This is the work deck of a mobile robot, 40 a year. Datum: the vehicle's centre, x across, y forward, in mm.

From below:
- Posts, M6 countersunk screws: (±185, 388), (±185, −358), (±233, 340), (±233, −310). The cabinet walls end at x ±240, y 395 and −365.
- Aerial mast, M6 through an 8 mm foot: 76 × 22 about (−180, 419).

On top:
- Robot arm at (0, 285): four M8 on a 132 circle, on the axes; two 8 mm pins on it at 45° and 225°; 60 mm cable hole. It tilts with 150 N m.
- Two poles at (±208, −352): four M5 on 54 at 45°, cable hole 14.
- Sensor bridge, M5: (±80, −315).
- Sample holders, M5: (±207, −196 ± 18), (±207, −5 ± 18).
- Cable hole 32 at (−150, −110).

It must stay within the 580 × 890 base.

The arm decides this piece. Its foot has to stay put under 150 N m, and its bolts need thread, so the deck is one solid plate of 6061-T6, 15 mm thick, milled and drilled in one clamping so that pins and bolts agree.

Suppose a strip only as wide as the bolt circle and its surroundings, 149 mm, took the whole moment. Less the cable hole and two bolt holes, 73 mm is left, with a modulus of 73 × 15² / 6 = 2,740 mm³. That is 55 MPa, far below yield. The thickness also gives the M8 bolts more than one and a half diameters of thread, and every fixture screws straight in without nuts beneath.

The plate measures 530 × 850 mm, centred at y = 15. It overhangs the cabinet by 45 mm at the ends, which makes the strip the mast's foot needs outside the wall. At the sides it stays 25 mm inside the base. The post screws are countersunk, so the top stays flat.

CAD program (build123d, mm):

```python
"""Deck."""

import math
from types import SimpleNamespace as Sizes
from build123d import *

CLEAR = {3: 3.4, 4: 4.5, 5: 5.5, 6: 6.6, 8: 9}
SUNK_HEAD = 2.24  # ISO 10642 head, in diameters
PIN_FIT = 0.02
LEAD_IN = 0.5
CAB = Sizes(w=480, l=760, y=15, r=45, floor=6)
DECK = Sizes(w=530, l=850, r=25, t=15, z=820, arm_duct=60, duct=(-150, -110), duct_d=32, pole_duct=14)
POST = Sizes(side=62, wall=3, lip=25, lip_t=5, port=7, boss=12, thread=17, duct=20, duct_z=660)
POLE = Sizes(d=25, wall=2, x=208, y=-352, lamp_top=1062, aerial_top=1240)
POLE_FOOT = Sizes(d=70, t=6, hub=40, h=32, pcd=54, floor=4, set_z=21, set_angle=270, key_angle=90, key_hole=6.2)
MAST = Sizes(wall=2.5, x=-180, root=428, y=560, knee=1095, top_x=96, top_y=512, neck=1390, top=1717, r=75, clamp_z=1440)
MAST_FOOT = Sizes(w=100, y=(398, 482), t=8, screws=(76, 22), screw_y=419)
BRIDGE = Sizes(w=125, h=66, deep=36, feet=186, t=3, y=-315, screws=160, sensor=(46, 28, 32), sensor_x=-8, sensor_screws=30, outlets=(9, 21), gland=8)
HOLDER = Sizes(x=107, z=826, tilt=45, ys=(-196, -5), w=110, tall_w=138, t=4, tip_r=3, floor=117, sensor=(102, -17), sensor_d=12, screws=((62, -34), (62, 34)),
               cheek=((0, 0), (117, 0), (117, 9), (194, 45), (114, 90), (114, 62), (40, 62), (40, 127), (0, 127)), port=(40, 24), port_at=(74, 36),
               window=((128, 28), (168, 46), (128, 68)), low_cheek=((0, 0), (186, 0), (186, 32), (40, 32), (40, 70), (20, 70), (0, 32)))
STAND = Sizes(w=60, knee=50, toe=220, screw_x=207, screws=36, reach=88)
ARM_Y = 285
FOOT = Sizes(d=149, rim=24, pcd=132, hole=8.5, seat=12, pin=8, room=108, throat=88, niche=16)  # four M8 on 132, two pins of 8
DOWN = (Align.CENTER, Align.CENTER, Align.MAX)


def level(z):
    return Plane.XY.offset(z)


def polar(r, angle):
    return r * math.cos(math.radians(angle)), r * math.sin(math.radians(angle))


def circle_of(pcd, n, start=0):
    return [polar(pcd / 2, start + 360 * k / n) for k in range(n)]


def corners(w, l, x=0, y=0):
    return [(x + i * w / 2, y + j * l / 2) for i in (-1, 1) for j in (-1, 1)]


def pair(span, y=0, x=0):
    return [(x - span / 2, y), (x + span / 2, y)]


def rounded(plane, w, l, r, at=((0, 0),)):
    with BuildSketch(plane) as sketch:
        with Locations(*at):
            RectangleRounded(w, l, r)
    return sketch.sketch


def holes(face, points, d, depth):
    with Locations(*[face.location * Pos(*p) for p in points]):
        Cylinder(d / 2, depth, align=DOWN, mode=Mode.SUBTRACT)


def sunk_holes(face, points, m, depth, sink=0):
    holes(face, points, CLEAR[m], depth)
    r = SUNK_HEAD * m / 2 + sink + LEAD_IN
    with Locations(*[face.location * Pos(*p, LEAD_IN) for p in points]):
        Cone(m / 2, r, r - m / 2, align=DOWN, mode=Mode.SUBTRACT)


CENTRE = [(0, 0)]
HALF_TURNS = (Rot(0, 0, 0), Rot(0, 0, 180))
POST_AT = [Pos(x, y) * Rot(0, 0, turn) for (x, y), turn in zip(corners(CAB.w, CAB.l, 0, CAB.y), (0, 270, 90, 180))]
POST_PORTS = [(POST.side - POST.port, POST.port), (POST.port, POST.side - POST.port)]
POST_SCREWS = [tuple((at * Pos(*p)).position)[:2] for at in POST_AT for p in POST_PORTS]
POLE_POINTS = [(-POLE.x, POLE.y), (POLE.x, POLE.y)]
MAST_SCREWS = corners(*MAST_FOOT.screws, MAST.x, MAST_FOOT.screw_y)
STAND_AT = [Pos(0, y) * turn for turn in HALF_TURNS for y in HOLDER.ys]
STAND_SCREWS = [(STAND.screw_x, side * STAND.screws / 2) for side in (-1, 1)]

d, top = DECK, level(DECK.t)
with BuildPart() as deck:
    extrude(rounded(Plane.XY, d.w, d.l, d.r, [(0, CAB.y)]), d.t)
    sunk_holes(top, POST_SCREWS, 6, d.t)
    arm = Plane((0, ARM_Y, d.t))
    holes(arm, CENTRE, d.arm_duct, d.t)
    holes(arm, circle_of(FOOT.pcd, 4), 8, d.t)
    holes(arm, circle_of(FOOT.pcd, 2, 45), FOOT.pin - PIN_FIT, d.t)
    holes(top, [d.duct], d.duct_d, d.t)
    holes(top, POLE_POINTS, d.pole_duct, d.t)
    holes(top, [(x + u, y + v) for x, y in POLE_POINTS for u, v in circle_of(POLE_FOOT.pcd, 4, 45)], 5, d.t)
    holes(top, MAST_SCREWS, 6, d.t)
    holes(top, [*pair(BRIDGE.screws, BRIDGE.y), *(tuple((at * Pos(*p)).position)[:2] for at in STAND_AT for p in STAND_SCREWS)], 5, d.t)

result = deck.part
```
